Both ends of a motor's steel core need covering before four coils of 32 turns of 0.5 mm wire are wound on it, and one shape must serve both, so 400,000 are needed a year for 200,000 motors. With z 0 on the core's end and pointing away from it, the core is 10 mm long, with teeth 4 mm wide at 0, 90, 180 and 270°, a yoke of 6.8 mm radius, shoes from 12 to 13.5 mm radius, slot mouths of 2.5 mm, slot corners rounded to 0.4 mm and pips 1 mm across and 0.25 mm high at 6.6 mm radius on the tooth lines. At one end a 13 mm boss with a flat 5.9 mm from the axis, at 45°, enters the part, and a circuit board with a 14 mm bore must rest at z 6.5, soldered to three 0.8 mm pins, knurled to 0.7 mm at the roots and 0.9 mm over the crests, at 12.2 mm radius, at 90, 180 and 270°.

I mould it in glass-filled PBT V0, which stands soldering heat on the pins, with walls of about 0.8 mm to save winding room.

An end plate covers the star, and liners reach 2.2 mm into the slots. The middle of each slot needs no liner: wire drawn taut between the two ends stands clear of the steel. The core's length may then vary a little too. The liners' edges toward the steel are rounded to 0.3 mm, which leaves 0.1 mm of play all round. Left sharp, the eight in the corners between tooth and shoe would run 0.07 mm into the core's 0.4 mm radii.

The end turns lie between a collar and a flange on each shoe, 3.4 mm apart. Six turns fit side by side, so 32 turns take six layers. The flanges are 3.4 mm high and open at the slot mouths for the needle.

The collar rises to 6.5 mm and seats the board. Its bore has a flat that keys it to the boss. Three posts have blind 0.79 mm holes, 2.5 mm deep, which grip the pins' knurls. Shallow pockets clear the core's pips.

The model, in CadQuery:

```python
"""Insulator. z = 0 lies on the stack's end. The liners reach into the slots; the end turns lie between the collar, which seats the board,
and a flange on each shoe. The pins' posts stand in the flanges, so the slots are open from end to end."""

from math import cos, radians, sin, tan
import cadquery as cq

BOSS_R = 6.5
BOSS_FLAT = 5.9
DRAFT = 0.6
TUBE_D = 10
POLES = 4
STACK_Z = 13.5
STATOR_R = 13.5
SHOE_R = 12
YOKE_R = 6.8
TOOTH_W = 4
SLOT_MOUTH = 2.5
DIMPLE_D = 1
DIMPLE_H = 0.25
DIMPLE_R = 6.6
LINER = 0.8
LINER_H = 2.2
LINER_R = 13.1
LINER_EDGE_R = 0.3  # the core's slot corners of 0.4, less the play
COIL_BUILD = 3.4
PIN_R = 12.2
PIN_GRIP = 2.5
POST_D = 2.4
POST_HOLE = 0.79
PIN_ANGLES, KEY_ANGLE = (90, 180, 270), 45  # the winding ends on the last two pins; with the first the board fits at one angle only
BOARD_T = 1
BOARD_Z = 6
PLAY = 0.1
POST_H = LINER + COIL_BUILD
COLLAR_H = STACK_Z - BOARD_Z - BOARD_T


def polar(r, angle):
    return r * cos(radians(angle)), r * sin(radians(angle))


def turned(*points):
    """A solid of revolution about z from (radius, z) points."""
    return cq.Workplane("XZ").polyline(points).close().revolve(360, (0, 0, 0), (0, 1, 0))


def star(grow=0.0, outside=STATOR_R, mouth=SLOT_MOUTH):
    """The stator's yoke, teeth and shoes; grow thickens them into the slots."""
    plan = cq.Sketch().circle(outside).circle(SHOE_R - grow, mode="s")
    if mouth:
        plan = plan.parray(SHOE_R, 180 / POLES, 360, POLES).rect(6, mouth, mode="s").reset()
    plan = plan.circle(YOKE_R + grow)
    plan = plan.parray(SHOE_R / 2, 0, 360, POLES).rect(SHOE_R, TOOTH_W + 2 * grow).reset()
    return plan.clean()


inner, outer, bore = YOKE_R + LINER + PLAY, SHOE_R - LINER - PLAY, BOSS_R + 2 * PLAY

# flanges, parted by slot mouths that widen upwards
insulator = turned((outer, LINER), (SHOE_R + PLAY, LINER), (SHOE_R, POST_H), (outer + PLAY, POST_H))
low = (SLOT_MOUTH + 0.4) / 2
high = low + COIL_BUILD * tan(radians(2))
mouths = (
    cq.Workplane("YZ")
    .polyline([(-low, LINER), (low, LINER), (high, POST_H), (-high, POST_H)])
    .close()
    .extrude(STATOR_R, both=True)
)
for i in range(POLES // 2):
    insulator = insulator.cut(mouths.rotate((0, 0, 0), (0, 0, 1), (i + 0.5) * 360 / POLES))

# end plate and liners
insulator = insulator.union(
    cq.Workplane("XY", origin=(0, 0, -LINER_H))
    .placeSketch(star(LINER + PLAY, LINER_R, SLOT_MOUTH + 0.4))
    .extrude(LINER_H + LINER)
)
insulator = insulator.cut(
    cq.Workplane("XY")
    .placeSketch(star(PLAY, STATOR_R + 1, 0))
    .extrude(-LINER_H)
    .edges("|Z and (not >X)")  # the slots' corners, without the outer wall's seam
    .fillet(LINER_EDGE_R)
)

# collar, with a drafted bore that is flat on one side
insulator = insulator.union(
    turned((0, LINER), (inner, LINER), (inner - PLAY, COLLAR_H), (0, COLLAR_H))
)
spread = COLLAR_H * tan(radians(DRAFT))
flat = BOSS_FLAT + 1.5 * PLAY
key = (
    cq.Workplane("XZ")
    .polyline([(flat, 0), (flat + 2, 0), (flat + 2, COLLAR_H), (flat + spread, COLLAR_H)])
    .close()
    .extrude(TUBE_D / 2, both=True)
    .rotate((0, 0, 0), (0, 0, 1), KEY_ANGLE)
)
boss = turned((0, 0), (bore, 0), (bore + spread, COLLAR_H), (0, COLLAR_H)).cut(key)
insulator = insulator.cut(boss)

# dimples
insulator = insulator.cut(
    cq.Workplane("XY")
    .polarArray(DIMPLE_R, 0, 360, POLES)
    .circle(DIMPLE_D / 2 + PLAY)
    .extrude(DIMPLE_H + PLAY)
)

# posts for the pins
pins = [polar(PIN_R, a) for a in PIN_ANGLES]
post = turned((0, 0), (POST_D / 2, 0), (POST_D / 2 - PLAY / 2, POST_H), (0, POST_H))
for x, y in pins:
    insulator = insulator.union(post.translate((x, y, 0)))
insulator = insulator.cut(
    cq.Workplane("XY", origin=(0, 0, POST_H - PIN_GRIP))
    .pushPoints(pins)
    .circle(POST_HOLE / 2)
    .extrude(PIN_GRIP)
)

result = insulator
```
